The left side beam of a 2 t tracked base is open below. Its inner and outer halves meet on the track's centre plane. This is the outer half. Positions run from its rear end and lower edge.

- 1,364 mm long, top face 202 mm up, wall's inner face 77.5 mm from the centre plane.
- Five M14 roller bolts, 19 mm up, at 64, 304, 544, 784 and 1,024 mm.
- Front wheel at 1,282 mm, 137 mm up: 280 mm across and 72 wide, with a central rib 322 across and 24 wide. It rises through the top and moves 45.5 mm back and 25 forward. Beside the wall, the track's inner face follows it at 168 mm radius.
- A grease valve inside, at 681 mm and 137 mm up, is worked from outside.
- 34.6 kN of thrust enters at 646 mm and runs rearward, shared by both halves.
- Mud and washing. 150 a year.

The half needs one long wall and a strip of top, so it is 5 mm S355, laser cut with one bend of 10 mm inside radius. Half the thrust, 17.3 kN, on 1,300 mm² at a roller hole is 13 MPa.

The top is cut away 45 mm from the centre plane, 9 mm clear of the wheel. The cut starts at 1,086 mm, because the rib reaches back to 1,087 at full retreat.

The lower front corner loses 36 x 36 mm. Left square, it would stand 187 mm from the retracted wheel's axis and cut into the track at 168. After the cut the farthest point is at 165.

Roller holes are 15 mm for M14. A 100 mm hole gives hand and grease gun room at the valve, with two M6 threads 118 mm apart beside it. The free edges are broken after cutting, since hands reach past them.

The model, in OpenSCAD:

```openscad
// Left outer beam. x = 0 lies 244 mm behind its rear end, z = 0 lies 98 mm below its lower edge,
// and y runs outward from the track's centre plane.

$fn = 96;
eps = 0.01;

TREAD = 32;
HORN_TOP = -41;
ROLLER_X = [for (k = [0:4]) 308 + 240 * k];
ROLLER_D = 88;
ROLLER_Z = TREAD - HORN_TOP + ROLLER_D / 2;
BEAM_X0 = 244;
BEAM_X1 = 1608;
BEAM_W = 165;
BEAM_Z0 = 98;
BEAM_Z1 = 300;
BEAM_T = 5;
BEND_R = 10;
INSIDE = BEAM_W / 2 - BEAM_T;
NOSE_CUT = 36;
AXLE_HOLE = 15;
ACCESS_X = 955;
ACCESS_Z = 226;
ACCESS_D = 100;
ACCESS_SCREWS = 118;
SLOT_X = 1330;
SLOT_W = 90;
SLOT_R = 12;
way = 1;
access = true;

module rounded_rectangle(length, width, r) {
    offset(r = r)
        square([length - 2 * r, width - 2 * r], center = true);
}

module profile() {
    intersection() {
        difference() {
            translate([0, BEAM_Z1 - 250])
                rounded_rectangle(BEAM_W, 500, BEND_R + BEAM_T);
            translate([0, BEAM_Z1 - BEAM_T - 250])
                rounded_rectangle(2 * INSIDE, 500, BEND_R);
        }
        translate([(way - 1) * BEAM_W / 2, BEAM_Z0])
            square([BEAM_W, BEAM_Z1]);
    }
}

module side_cuts() {
    translate([BEAM_X1, BEAM_Z0])
        circle(NOSE_CUT, $fn = 4);
    for (x = ROLLER_X)
        translate([x, ROLLER_Z])
            circle(d = AXLE_HOLE);
    if (access)
        translate([ACCESS_X, ACCESS_Z]) {
            circle(d = ACCESS_D);
            for (side = [-1, 1])
                translate([side * ACCESS_SCREWS / 2, 0])
                    circle(3);  // M6
        }
}

difference() {
    translate([BEAM_X0, 0, 0])
        rotate([90, 0, 90])
            linear_extrude(BEAM_X1 - BEAM_X0)
                profile();

    rotate([90, 0, 0])
        linear_extrude(2 * BEAM_W, center = true)
            side_cuts();

    translate([SLOT_X + 200, 0, BEAM_Z1 - BEAM_T - eps])
        linear_extrude(BEAM_T + 2 * eps)
            rounded_rectangle(400, SLOT_W, SLOT_R);
}
```
